This part joins a robot's two forearms and carries its tray, touch plates and sensors. Datum: the robot's centre line, x to its left, y forward from its turning axis, z from the tops of the forearm spacers. In mm: M6 screws enter the spacers at (±212, 130) and (±212, 210). The tray's feet have M4 studs at (±180, 138) and (±180, 306), and its M5 hold-down screws rise at (±120, 222). Touch plates stand upright at x = ±243, on M4 screws at y = 246 and 306, z = 25.5. Sensors need an upright face at y = 255: a cover on 3.5 mm screws at (±88, −46.5), a module on M4 at (±40, −46.5), brackets on M4 at (±112, −62.6) and (±124, −62.6), and a board on M3 at (51, −75.5), (73, −75.5) and (62, −36.5). The tray's underside is 14 above the datum. The tray holds 10 kg, and a guest may press 200 N down on a touch plate.

Three sets of fixings face in three directions, and one bent sheet holds them all in register without welding. It is 4 mm aluminium 5052-H32, laser cut, bent with a 5 mm inside radius and painted.

The flat part lies on the spacers. In front its middle is cut away, which leaves two prongs 88 mm wide, upturned edge included, for the front feet and the touch plates. Each prong's outer edge turns up 34 mm for a touch plate. Between them a 300 mm wide flange turns down for the sensors, with a 5 mm relief beside each end of the bend.

The guest's 200 N acts 66 mm ahead of the front M6 screw. Counting only the 71 mm of plate in line with one prong there, less the hole, that and all 10 kg on the tray's front foot give about 130 MPa, two thirds of this alloy's yield.

Feet, module and brackets screw into tapped M4 holes; the rest are clearance holes. A 270 × 70 mm window opens the middle.

CAD program (FreeCAD, mm):

```python
"""Tray carrier. One sheet: the plate on the wrists, a flange down for the sensor bar and a flange up for each hand (touch plate). Its underside lies on z = 0.
The robot faces -y here, so what the brief puts at y = 130 lies at y = -130."""

import FreeCAD as App
import Part
from FreeCAD import Vector

DOWN = Vector(0, 0, -1)
LEFT = Vector(1, 0, 0)
BACK = Vector(0, 1, 0)
CLEAR = {3: 3.4, 3.5: 3.9, 4: 4.5, 5: 5.5, 6: 6.6, 8: 9}  # clearance holes
ARM_X = 212
ELBOW_Z = 850
TUBE_D = 25
WRIST_PITCH = 80
WRIST_Y = -170
SPACER_H = 15
BUFFERS = (360, 168)
BUFFER_Y = -222
BOSS_X = 120
BAR_Y = -255
BAR_Z = 831
BAR_STUD_X = 88
PATH_SENSOR, PATH_LENS, PATH_TILT, PATH_HOLES = (12, 20, 30), (138, -288, 801), 35, (10, 24)  # the sensor on each bracket looks PATH_TILT degrees ahead of straight down
PATH_WAY = App.Rotation(LEFT, -PATH_TILT).multVec(DOWN)
PATH_BRACKET_SCREWS = (20, 32)
SENSOR_BOARD_X = 62
SENSOR_BOARD_HOLES = [(11, -29), (-11, -29), (0, 10)]
CARRIER_T, CARRIER_HALF, CARRIER_BACK, CARRIER_FRONT, CARRIER_WINDOW = 4, 226, -116, -316, (270, 70, 15)
CARRIER_BEND, BAR_FLANGE_W, BAR_FLANGE_Z, RELIEF, HAND_FLANGE = 5, 300, 792, 5, (80, 34)
HAND_X = 243
HAND_Y = -276
HAND_SCREWS, HAND_SCREW_Z = 60, 903
HUB = (70, 40, 12)
EAR_L = 10
CARRIER_Z = ELBOW_Z + TUBE_D / 2 + SPACER_H


def grid(across, along, x=0, y=0):
    """The four corners of a rectangle."""
    return [(x + i * across / 2, y + j * along / 2) for i in (1, -1) for j in (-1, 1)]


def ears(size, x=0, y=0):
    """The two mounting holes of a bought module."""
    return [(x + i * (size[0] + EAR_L) / 2, y) for i in (1, -1)]


WRIST_SPOTS = grid(2 * ARM_X, WRIST_PITCH, 0, WRIST_Y)
BUFFER_SPOTS = grid(*BUFFERS, 0, BUFFER_Y)
BOSS_SPOTS = [(BOSS_X, BUFFER_Y), (-BOSS_X, BUFFER_Y)]
PATH_SCREWS = [Vector(*PATH_LENS) - PATH_WAY * depth for depth in PATH_HOLES]
PATH_BRACKET_X, PATH_BRACKET_Z = PATH_LENS[0] + PATH_SENSOR[0] / 2, (PATH_SCREWS[0].z + PATH_SCREWS[1].z) / 2
PATH_BRACKET_SPOTS = [(side * (PATH_BRACKET_X - x), PATH_BRACKET_Z) for side in (1, -1) for x in PATH_BRACKET_SCREWS]


def bent_strip(corners, thickness, radius=None):
    """The section of a sheet with one square bend about its middle line; the inside radius is one thickness unless it is given."""
    start, corner, end = corners
    inside = radius or thickness
    outside = inside + thickness
    u = (start - corner).normalize()
    v = (end - corner).normalize()
    centre = corner + (u + v) * (inside + thickness / 2)
    middle = (u + v).normalize()
    half_u, half_v = u * (thickness / 2), v * (thickness / 2)
    return Part.Face(Part.Wire([
        Part.LineSegment(start - half_v, centre - v * outside).toShape(),
        Part.Arc(centre - v * outside, centre - middle * outside, centre - u * outside).toShape(),
        Part.LineSegment(centre - u * outside, end - half_u).toShape(),
        Part.LineSegment(end - half_u, end + half_u).toShape(),
        Part.LineSegment(end + half_u, centre - u * inside).toShape(),
        Part.Arc(centre - u * inside, centre - middle * inside, centre - v * inside).toShape(),
        Part.LineSegment(centre - v * inside, start + half_v).toShape(),
        Part.LineSegment(start + half_v, start - half_v).toShape(),
    ]))


def upright(shape):
    """The vertical edges of a flat plate."""
    return [e for e in shape.Edges if e.BoundBox.ZLength > CARRIER_T / 2]


t, bend_y = CARRIER_T, BAR_Y + CARRIER_T + CARRIER_BEND

# Plate
plate = Part.makeBox(2 * CARRIER_HALF, CARRIER_BACK - CARRIER_FRONT, t, Vector(-CARRIER_HALF, CARRIER_FRONT, 0))
plate = plate.makeFillet(10, [e for e in upright(plate) if e.CenterOfMass.y > CARRIER_BACK - 0.1])
notch_w = BAR_FLANGE_W + 2 * RELIEF
plate = plate.cut(Part.makeBox(notch_w, 200, t, Vector(-notch_w / 2, bend_y + t - 200, 0)))
plate = plate.makeFillet(8, [e for e in upright(plate)
                             if e.CenterOfMass.y < CARRIER_FRONT + 0.1 and abs(e.CenterOfMass.x) < CARRIER_HALF - 1])
window_x, window_y, window_r = CARRIER_WINDOW
window = Part.makeBox(window_x, window_y, t, Vector(-window_x / 2, WRIST_Y - window_y / 2, 0))
plate = plate.cut(window.makeFillet(window_r, upright(window)))

# Hand flanges
hand = bent_strip([Vector(CARRIER_HALF - t, CARRIER_FRONT, t / 2),
                   Vector(HAND_X - t / 2, CARRIER_FRONT, t / 2),
                   Vector(HAND_X - t / 2, CARRIER_FRONT, HAND_FLANGE[1])], t, CARRIER_BEND)
flange = hand.extrude(BACK * HAND_FLANGE[0])

# Bar flange, with its lower corners rounded
bar_end = BAR_FLANGE_Z - CARRIER_Z
bar = bent_strip([Vector(-BAR_FLANGE_W / 2, bend_y + 4 * t, t / 2),
                  Vector(-BAR_FLANGE_W / 2, BAR_Y + t / 2, t / 2),
                  Vector(-BAR_FLANGE_W / 2, BAR_Y + t / 2, bar_end)], t, CARRIER_BEND)
bar = bar.extrude(LEFT * BAR_FLANGE_W)
bar = bar.makeFillet(8, [e for e in bar.Edges if e.CenterOfMass.z < bar_end + 0.1 and e.BoundBox.XLength < 1])

carrier = plate.multiFuse([flange, flange.mirror(Vector(0, 0, 0), LEFT), bar]).removeSplitter()

# Holes in the plate
holes = [Part.makeCylinder(CLEAR[6] / 2, t, Vector(x, y, 0)) for x, y in WRIST_SPOTS + BOSS_SPOTS]
holes += [Part.makeCylinder(4 / 2, t, Vector(x, y, 0)) for x, y in BUFFER_SPOTS]  # M4

# Holes through both hand flanges
for side in (1, -1):
    start = Vector(-HAND_X, HAND_Y + side * HAND_SCREWS / 2, HAND_SCREW_Z - CARRIER_Z)
    holes.append(Part.makeCylinder(CLEAR[4] / 2, 2 * HAND_X, start, LEFT))

# Holes in the bar flange
bar_holes = [(x, 0, CLEAR[3.5]) for x in (BAR_STUD_X, -BAR_STUD_X)]
bar_holes += [(x, z, 4) for x, z in ears(HUB) + [(x, z - BAR_Z) for x, z in PATH_BRACKET_SPOTS]]  # M4
bar_holes += [(SENSOR_BOARD_X + x, z, CLEAR[3]) for x, z in SENSOR_BOARD_HOLES]
for x, z, d in bar_holes:
    holes.append(Part.makeCylinder(d / 2, t, Vector(x, BAR_Y, BAR_Z - CARRIER_Z + z), BACK))

result = carrier.cut(holes)
Part.show(result)
```
